Service staff take this panel off to reach the electrics in a machine's base; in use, it closes the back and carries two fans that blow warm air out. Seen from behind, measuring from the middle and the floor, the fans are centred at −480 and −260 mm, 450 mm high. Each is 120 mm square with holes on a 105 mm square, and its blades turn 10 mm behind its front face. The side panels' folded edges begin 633 mm out, with M4 nuts at ±648 mm, at heights of 190, 378 and 565 mm. Another cover begins at 597 mm. A frame tube, from 140 to 241 mm high, lies 87.2 mm inside the panel's outer face, and the floor gap up to it must be closed. Fingers must not reach the blades. The panel is earthed through its screws. 300 a year.

Fans, finger guard and cabinet floor can all be one sheet: 1.9 mm DC01, laser-cut, bent and powder-coated. The seats of the screws that hold it are masked from the coat, so that they earth it.

The panel is 1,330 mm wide and stands from 155 to 595 mm, which leaves 2 mm under the next cover. Six screws hold it. The top flange is 18 mm deep and stiffens the edge. It ends at ±631 mm, clear of the side panels' folded edges. The bottom one is 84.2 mm deep, so it closes the floor to within 3 mm of the frame tube.

A bottom flange that also ended at ±631 mm would leave a hole of about 32 × 83 mm in the floor at each end, between flange and side panel. So it runs the full 1,330 mm, under the side panels, which begin at 160 mm. With the lower edge at 155 mm, the bend stays below them, and the gap between flange and side panel is 3.1 mm.

Nine slots, 88 × 6 mm, lie before each fan with 5 mm bars between them. They open about 4,700 mm². The blades are 11.9 mm behind the outer face, more than the 10 mm that a 6 mm slot requires, so no separate grille is needed. Four 4.5 mm holes round each set of slots take the fan's screws.

The model, in CadQuery:

```python
"""Rear panel, drawn as seen from behind: x runs right from the middle, z up from the floor. Its outer face is at y = -598, and +y (AFT) leads into the cabinet."""

import cadquery as cq

SHEET = 1.9
CLEAR = {3: 3.4, 4: 4.5, 5: 5.5, 6: 6.6, 8: 9, 10: 11}
BASE_HALF = 665
BASE_DEPTH = 598
BASE_Z = (155, 595)  # the side panels begin at 160, above the bottom bend
RETURN = 32
RETURN_X = 648
DOOR_SCREW_Z = (190, 378, 565)
FANS, FAN_SCREWS = [(-480, 450), (-260, 450)], (-52.5, 52.5)  # 120 mm fans
TUBE = 101.6
LEG_Y = 460
BEND = 2 * SHEET  # outside radius; the inside radius is one thickness

DOOR_FOOT = BASE_DEPTH - LEG_Y - TUBE / 2 - 3  # depth of the bottom flange, which ends 3 short of the frame tube


def base_panel(heights, foot=18):
    """A panel across the base, flanged above between the returns of the sides, and below across its full width, under the sides."""
    low, high = heights
    y = -BASE_DEPTH
    top = (
        cq.Workplane("YZ")
        .moveTo(y + 18, high)
        .lineTo(y + BEND, high)
        .tangentArcPoint((-BEND, -BEND))
        .lineTo(y, high - 18)
        .lineTo(y + SHEET, high - 18)
        .lineTo(y + SHEET, high - BEND)
        .tangentArcPoint((SHEET, SHEET))
        .lineTo(y + 18, high - SHEET)
        .close()
        .extrude(BASE_HALF - RETURN - 2, both=True)
    )
    front = (
        cq.Workplane("YZ")
        .moveTo(y, high - BEND)
        .lineTo(y, low + BEND)
        .tangentArcPoint((BEND, -BEND))
        .lineTo(y + foot, low)
        .lineTo(y + foot, low + SHEET)
        .lineTo(y + BEND, low + SHEET)
        .tangentArcPoint((-SHEET, SHEET))
        .lineTo(y + SHEET, high - BEND)
        .close()
        .extrude(BASE_HALF, both=True)
    )
    return front.union(top)


outer_face = cq.Workplane("XZ", origin=(0, -BASE_DEPTH, 0))

screw_points = [(x, z) for x in (-RETURN_X, RETURN_X) for z in DOOR_SCREW_Z]
screw_points += [(x + dx, z + dz) for x, z in FANS for dx in FAN_SCREWS for dz in FAN_SCREWS]
screw_holes = outer_face.pushPoints(screw_points).circle(CLEAR[4] / 2).extrude(-SHEET)

vent_slots = (
    cq.Sketch()
    .push([(x, z + 11 * k) for x, z in FANS for k in range(-4, 5)])
    .rect(88, 6)
    .reset()
    .vertices()
    .fillet(2)
)
vents = outer_face.placeSketch(vent_slots).extrude(-SHEET)

panel = base_panel(BASE_Z, DOOR_FOOT).cut(screw_holes).cut(vents)

result = panel
```
